This wall closes the lower body of a small driverless vehicle and carries its removable outer skirt. Datum: vehicle centre at floor level; y forward; mm.

- Floor plate: 381 x 601, ends bowed, top 131 high. Four ears at y ±72 to ±84 reach x ±193; the wall comes down from above, stands on them and is welded to the plate.
- Skirt: inside 389 x 617, from 28 to 228 high, slid on from above. Six M4 screws a side at (y, z): (±101, 40), (±101, 82), (0, 176), (−154, 218). Their nuts' heads stand 1 proud.
- The skirt's wheel arches have a radius of 92 about the axle, 75 high. The wheels are Ø150 and rise 5.4.
- Vents in the skirt's rear, 125 wide and 85 high, centred 161 high, stay open.
- A scanner looks out above 252.
- One M4 screw a side at (−138, 240) holds a floor bracket.
- Dry halls; 200 a year.

A rolled strip of 2 mm DC01 suits a closed ring with bowed ends at this volume. It runs from 28 to 252 mm, right up to the scanner's view. Outside it measures 386 mm across the flats. With the nuts' 1 mm heads that makes 388, so the skirt slides on with 0.5 mm a side. Inside there is the same play round the floor plate.

Below 131 mm the wall is cut away for at least 84 mm to each side of the axle. The edges left there are ledges that stand on the plate's ears and set the height. Above them the arch has a radius of 89 mm, a 3 mm lip inside the skirt's arch; a risen wheel still clears it by over 8.

The ring is closed above the right arch, where the seam is only about 94 mm long. A window 92 mm high and about 135 wide lies behind the vents. The nuts' holes are drilled once the wall is welded to the plate, so welding can't shift them.

The model, in CadQuery:

```python
"""Tub wall. Its z = 0 is the wall's lower edge, 28 above the floor."""

import math
import cadquery as cq

SKIN = 1.5
SHEET = 2
PLATE = 6
RING_GAP = 0.5  # a side, where a ring that is already welded shut slides over its mate: 3 to spare in its girth
COVER_HOLE = 5
RIVET_HOLE = {4: 6, 5: 7}
RIVET_HEAD_T = 1
HALF_W, HALF_L, END_R, CORNER_R = 196, 310, 330, 50
LAND = 3  # a straight between corner and bow
END_ANGLE = math.degrees(math.asin((HALF_W - CORNER_R) / math.hypot(END_R - CORNER_R, LAND)) - math.atan2(LAND, END_R - CORNER_R))
REAR_CENTRE = (0, END_R - HALF_L)
SKIRT_LOW = 28
RIM_Z = 252
AXLE_Z, ARCH_R = 75, 92
SKIRT_SCREWS = [*((s * (ARCH_R + 9), z) for s in (-1, 1) for z in (40, 82)), (0, AXLE_Z + ARCH_R + 9), (-154, 218)]  # y, z
RIM_SCREW_Y, RIM_SCREW_Z = -138, 240
VENT_PITCH = 20
VENT_ROWS = 5
VENT_Z = 161
TUB_INSET, TUB_SHORTER, TUB_LIP = SKIN + RING_GAP + RIVET_HEAD_T, 4, 3  # the skirt slides over the tub's rivet nuts, and its screws draw its flat sides on to them
BASE_Z = 125  # castors and drives hang under the base plate, and come off from below
BASE_TOP = BASE_Z + PLATE
LEDGE_Y = 84


def plan(inset=0, shorter=0):
    """The body seen from above: straight sides, round corners, bowed ends."""
    a = math.radians(END_ANGLE)
    out, along = cq.Vector(math.sin(a), math.cos(a)), cq.Vector(math.cos(a), -math.sin(a))
    radius, nose = CORNER_R - inset, cq.Vector(0, HALF_L - shorter - inset)
    bow = nose + (out - cq.Vector(0, 1)) * (END_R - inset)
    land = bow + along * LAND
    side = land + (cq.Vector(1, 0) - out) * radius
    return (
        cq.Workplane("XY")
        .moveTo(-bow.x, bow.y)
        .threePointArc((0, nose.y), (bow.x, bow.y))
        .lineTo(land.x, land.y)
        .tangentArcPoint((side.x, side.y), relative=False)
        .lineTo(side.x, -side.y)
        .tangentArcPoint((land.x, -land.y), relative=False)
        .lineTo(bow.x, -bow.y)
        .threePointArc((0, -nose.y), (-bow.x, -bow.y))
        .lineTo(-land.x, -land.y)
        .tangentArcPoint((-side.x, -side.y), relative=False)
        .lineTo(-side.x, side.y)
        .tangentArcPoint((-land.x, land.y), relative=False)
        .close()
    )


def wall(inset, thickness, height, shorter=0):
    return plan(inset, shorter).extrude(height).cut(plan(inset + thickness, shorter).extrude(height))


def on_rear_bow(angle, radius):
    """A point that many degrees to the left of the rear bow's middle."""
    return (-radius * math.sin(math.radians(angle)), REAR_CENTRE[1] - radius * math.cos(math.radians(angle)))


def arch(radius):
    z = AXLE_Z - SKIRT_LOW
    return (
        cq.Workplane("YZ")
        .moveTo(-radius, z)
        .threePointArc((0, z + radius), (radius, z))
        .lineTo(radius, z - 2 * radius)
        .lineTo(-radius, z - 2 * radius)
        .close()
    )


screw_holes = (
    cq.Workplane("YZ")
    .pushPoints([(y, z - SKIRT_LOW) for y, z in SKIRT_SCREWS])
    .circle(RIVET_HOLE[4] / 2)
    .extrude(2 * HALF_W, both=True)
)
rim_holes = (
    cq.Workplane("YZ")
    .center(RIM_SCREW_Y, RIM_SCREW_Z - SKIRT_LOW)
    .circle(COVER_HOLE / 2)
    .extrude(2 * HALF_W, both=True)
)
# ledges that rest on the base plate's ears
ledges = cq.Workplane("YZ").rect(2 * LEDGE_Y, 2 * (BASE_TOP - SKIRT_LOW)).extrude(2 * HALF_W, both=True)
# window behind the vents
window = (
    cq.Workplane("XY", origin=(0, TUB_SHORTER, VENT_Z - SKIRT_LOW))
    .polyline([REAR_CENTRE, on_rear_bow(12, 2 * END_R), on_rear_bow(-12, 2 * END_R)])
    .close()
    .extrude(VENT_ROWS * VENT_PITCH / 2 - 4, both=True)
)

tub = (
    wall(TUB_INSET, SHEET, RIM_Z - SKIRT_LOW, TUB_SHORTER)
    .cut(arch(ARCH_R - TUB_LIP).extrude(2 * HALF_W, both=True))
    .cut(screw_holes)
    .cut(rim_holes)
    .cut(ledges)
    .cut(window)
)

result = tub
```
